Half of a toy car's 70 mm mecanum wheel, on the pod's side. Datum: wheel centre, z along the axle towards the pod.

- Nine free rollers on Ø2 x 32 mm steel pins, centred at 28.7 mm radius and z = 0, at 45° on a right-hand helix. Cores are 27.6 mm long, tyres up to 12.6 mm thick. This hub holds one end of each pin, and the rollers must stand by themselves until the outer hub is on.
- Outer hub: meets at z = 0, with three Ø4.9 spigots, 0.8 mm long, at 15.2 mm radius and 57°, 147° and 237°. Screws, 2.3 mm, go into them from this side.
- Drive hexagon: 7 mm across flats at z = 8.5, 6.8 at z = 0; 0.07 N·m.
- Pod: Ø11.4 nose to z = 9.5, Ø30 drum to 14.5, wall at 21, about 39 mm long and 24 mm high. Keep grit out of that gap.

400,000 a year.

Nine slanted pins would normally call for side cores. Here each slot opens along the axle, so the hub drops out of a two-part ABS mould. The slots are 1.96 mm wide and pinch the 2 mm pins, which keeps the rollers standing during assembly.

Nine hollow petals carry the slots. They end at about 34.1 mm radius, 0.9 mm inside the rolling circle, so that they stay off the floor when a tyre is squeezed.

In the middle a floor of 1.5 mm carries an 11.6 mm boss with the hexagon's socket, 8.5 mm deep. It tapers with the hexagon and leaves about 0.15 mm throughout, so a wheel slides on by hand. Three shallow sockets centre the outer hub, with screw holes through them.

The rim continues as a skirt to z = 20. It overlaps the pod's drum by 5.5 mm and stops 1 mm before the wall, which guards against grit only where the wall stands. The wall alone leaves the skirt's mouth open above and below it, and the gap round the drum is 4 mm at its narrowest. The pod's designer is therefore asked for a flange round the drum, behind the skirt, Ø44 x 1.5 mm, with its face at z = 21. It covers the skirt's edge, which is 43.9 mm across, and leaves 1 mm all round.

Two windows open the floor, at 299° and 355°, where the outer hub closes them. The outer hub has two windows of its own, at 102° and 192°. Matching ones here would let grit in through openings 7.8 mm wide, so the 1.5 mm floor stays closed behind them.

The model, in FreeCAD:

```python
"""Right-hand inner hub."""

import math
import FreeCAD as App
import Part
from FreeCAD import Vector

WALL = 1.5
DRAFT = 1.0
RIB_DRAFT = 0.6
PLAY = 0.2
CLEAR = 2.5
BOSS = 5.0
WHEEL_R, TRACK, ROLLERS, ROLLER_ANGLE = 35, 119, 9, 45
ROLLER_ORBIT = 28.7
CORE_L = 27.6
ROLLER_PIN_L = 32
RING_R, RECESS_R, DRUM_R, HUB_FACE, SKIRT = 22, 19, 20, 16.5, 20
LOBE_BASE, LOBE_TOP, LOBE_APEX, LOBE_FULL = 5, 16.2, (17.5, 10), 3.6
LOBE_OUTLINE = [(19, 3.5), (26, 4), (31, 5.4), (32.4, 9.4), (30.2, 14.7), (23, 18.2), (14, 19), (10.5, 15.5), (13, 8)]
LOBE_POCKET, LOBE_POCKET_TOP = [(17.5, 8.4), (26, 8), (26, 14.3), (24, 15.5), (14, 16)], 13.6
LOBE_FRONT, LOBE_FLANK = CORE_L / 2 + PLAY, 6.8
PIN_GRIP, PIN_SLOT, PIN_FUNNEL = 1.96, 2.1, 0.6  # the inner hub pinches the pins, so that the rollers stand until the outer hub is on
CAP_ANGLE = 33
PEG_ORBIT = 15.2
PEG_ANGLES = (90, 180, 270)
PEG_SOCKET = 1.2
WINDOW_ANGLES, WINDOW_R, WINDOW_ARC = (-28, 28), (9.5, 17.3), 44  # in this hub only; the outer hub closes them, and this floor closes the outer hub's
HEX = 7
HEX_FROM = 51


def sin(a):
    return math.sin(math.radians(a))


def cos(a):
    return math.cos(math.radians(a))


def tan(a):
    return math.tan(math.radians(a))


def post(x, y, d, root, tip, draft=DRAFT):
    """A round boss or core pin: d across at its tip, and wider toward its root."""
    high = abs(tip - root)
    base, up = Vector(x, y, root), Vector(0, 0, tip - root)
    if draft:
        return Part.makeCone(d / 2 + high * tan(draft), d / 2, high, base, up)
    return Part.makeCylinder(d / 2, high, base, up)


def prism(points, along):
    return Part.Face(Part.makePolygon(points + points[:1])).extrude(along)


def drafted_prism(outline, root, tip, draft):
    """A prism on a convex, counterclockwise outline at its root, and narrower toward its tip."""
    inset = abs(tip - root) * tan(draft)
    corners = [Vector(x, y, 0) for x, y in outline]
    low, high = [], []
    for i, p in enumerate(corners):
        before = (p - corners[i - 1]).normalize()
        after = (corners[(i + 1) % len(corners)] - p).normalize()
        low.append(p + Vector(0, 0, root))
        high.append(p + (after - before) * (inset / before.cross(after).z) + Vector(0, 0, tip))
    return Part.makeLoft([Part.makePolygon(w + w[:1]) for w in (low, high)], True, True)


def hexagon(flats, root, tip):
    """A drive hexagon or its socket: flats across at its root, and narrower toward its tip."""
    r = flats / 2 / cos(30)
    return drafted_prism([(r * cos(60 * k), r * sin(60 * k)) for k in range(6)], root, tip, RIB_DRAFT)


def ring_of(shape, count=ROLLERS):
    return [shape.rotated(Vector(0, 0, 0), Vector(0, 0, 1), 360 * k / count) for k in range(count)]


def mirror_of(shape):
    return shape.mirror(Vector(0, 0, 0), Vector(0, 1, 0))


def lobe_dome():
    """One petal: its outline shrinks toward an apex on the ring as it rises."""
    apex, rims = Vector(*LOBE_APEX, 0), []
    for turn in (0, 18, 36, 54, 70, 82):
        size = cos(turn) ** (2 / LOBE_FULL) - 0.02 * sin(turn)
        z = LOBE_BASE + (LOBE_TOP - LOBE_BASE) * sin(turn) ** (2 / LOBE_FULL)
        rim = Part.BSplineCurve()
        rim.interpolate(Points=[apex + (Vector(*p, 0) - apex) * size + Vector(0, 0, z) for p in LOBE_OUTLINE], PeriodicFlag=True)
        rims.append(Part.Wire([rim.toShape()]))
    return Part.makeLoft(rims, True, False, False, 8)


def pin_funnel(slot, reach):
    """The flared mouth of a pin's slot, which leads the pin in"""
    start = (LOBE_FRONT - 1) * sin(ROLLER_ANGLE)
    flank = [(slot / 2 - 0.1, 0.3), (slot / 2 + PIN_FUNNEL, 2), (slot / 2 + PIN_FUNNEL, 5)]
    outline = flank + [(-x, y) for x, y in flank[::-1]]
    points = [Vector(ROLLER_ORBIT + x, start + y * cos(45), start - y * sin(45)) for x, y in outline]
    funnel = prism(points, Vector(0, cos(45), sin(45)) * (ROLLER_PIN_L / 2 - LOBE_FRONT + 1.05))
    return funnel.common(Part.makeBox(10, reach, 20, Vector(ROLLER_ORBIT - 5, 0, 0)))


def roller_room(slot):
    """The roof-shaped room of one roller under the petals, the slot that traps its pin with a funnel at its mouth, and the petal's pocket."""
    ridge = ((LOBE_FRONT - LOBE_FLANK) * sin(ROLLER_ANGLE), (LOBE_FRONT + LOBE_FLANK) * sin(ROLLER_ANGLE))
    fall, pin_end = ridge[1] - LOBE_BASE + 1, ROLLER_PIN_L / 2 + PLAY / 2
    roof = [(ridge[0] - fall, ridge[1] - fall), (ridge[0] + fall, ridge[1] - fall), ridge]
    room = prism([Vector(RECESS_R - 4, y, z) for y, z in roof], Vector(WHEEL_R - RECESS_R + 6, 0, 0))
    seat = PIN_SLOT / 2
    corner = lambda s, n: ((s - n) * sin(ROLLER_ANGLE), (s + n) * sin(ROLLER_ANGLE))
    trap = [corner(LOBE_FRONT - 1, seat), (corner(LOBE_FRONT - 1, seat)[0], LOBE_BASE), (corner(pin_end, -seat)[0] + 0.1, LOBE_BASE),
            corner(pin_end, -seat), corner(pin_end, seat)]
    pin_slot = prism([Vector(ROLLER_ORBIT - slot / 2, y, z) for y, z in trap], Vector(slot, 0, 0))
    funnel = pin_funnel(slot, corner(pin_end, -seat)[0] + 0.2)
    pocket = drafted_prism(LOBE_POCKET, LOBE_BASE - 1, LOBE_POCKET_TOP, DRAFT)  # cores the petal out
    return room.fuse([pin_slot, funnel, pocket]).removeSplitter()


def drum(top=HUB_FACE - 1):
    return post(0, 0, 2 * DRUM_R, top, 0)


def hub_crown(slot):
    """Drum, ring with its skirt, and nine petals of a right-hand hub half, still solid in the middle."""
    ring = post(0, 0, 2 * (RING_R - (SKIRT - HUB_FACE) * tan(DRAFT)), LOBE_BASE + 4, SKIRT)
    crown = ring.fuse(ring_of(lobe_dome()))
    crown = crown.cut(ring_of(roller_room(slot)))
    return crown.fuse(drum()).removeSplitter()


def window_cuts(angles=WINDOW_ANGLES):
    windows = []
    for turn in angles:
        middle_angle = turn + CAP_ANGLE
        start, middle, end = [[Vector(r * cos(a), r * sin(a), -1) for r in WINDOW_R]
                              for a in (middle_angle - WINDOW_ARC / 2, middle_angle, middle_angle + WINDOW_ARC / 2)]
        sector = Part.Wire([
            Part.Arc(start[0], middle[0], end[0]).toShape(),
            Part.LineSegment(end[0], end[1]).toShape(),
            Part.Arc(end[1], middle[1], start[1]).toShape(),
            Part.LineSegment(start[1], start[0]).toShape(),
        ])
        window = Part.Face(sector).extrude(Vector(0, 0, WALL + 2))
        windows.append(window.makeFillet(1, [e for e in window.Edges if e.BoundBox.ZLength > 1]))
    return windows


def peg_spots():
    return [(PEG_ORBIT * cos(a + CAP_ANGLE), PEG_ORBIT * sin(a + CAP_ANGLE)) for a in PEG_ANGLES]


def recess(mouth):
    return post(0, 0, 2 * (RECESS_R - (HUB_FACE - WALL) * tan(DRAFT)), mouth + 1, WALL)


def make_inner_hub_right():
    """z points to the pod: it meets the outer half turned over about x."""
    socket = TRACK / 2 - HEX_FROM
    pegs = [(x, -y) for x, y in peg_spots()]
    hub = hub_crown(PIN_GRIP)
    hub = hub.cut(recess(SKIRT))
    hub = hub.cut(post(0, 0, 2 * (RING_R - WALL - 0.2), SKIRT + 1, HUB_FACE - 0.3))
    hub = hub.makeFillet(0.5, [e for e in hub.Edges if e.CenterOfMass.z > SKIRT - 0.01])
    hub = hub.fuse([post(0, 0, HEX + 4.6, 1, socket), *[post(x, y, BOSS + 2, 1, WALL + PEG_SOCKET) for x, y in pegs]])
    hub = hub.cut(hexagon(HEX + 0.15, socket, -1))
    hub = hub.cut(Part.makeCone(HEX / 2, HEX / 2 + 1, 1, Vector(0, 0, socket - 0.9)))
    hub = hub.cut([post(x, y, BOSS + 0.1, -1, PEG_SOCKET) for x, y in pegs])
    hub = hub.cut([post(x, y, CLEAR, -1, WALL + 2, 0) for x, y in pegs])
    hub = hub.cut([mirror_of(window) for window in window_cuts()])
    return hub.removeSplitter()


result = make_inner_hub_right()
Part.show(result)
```
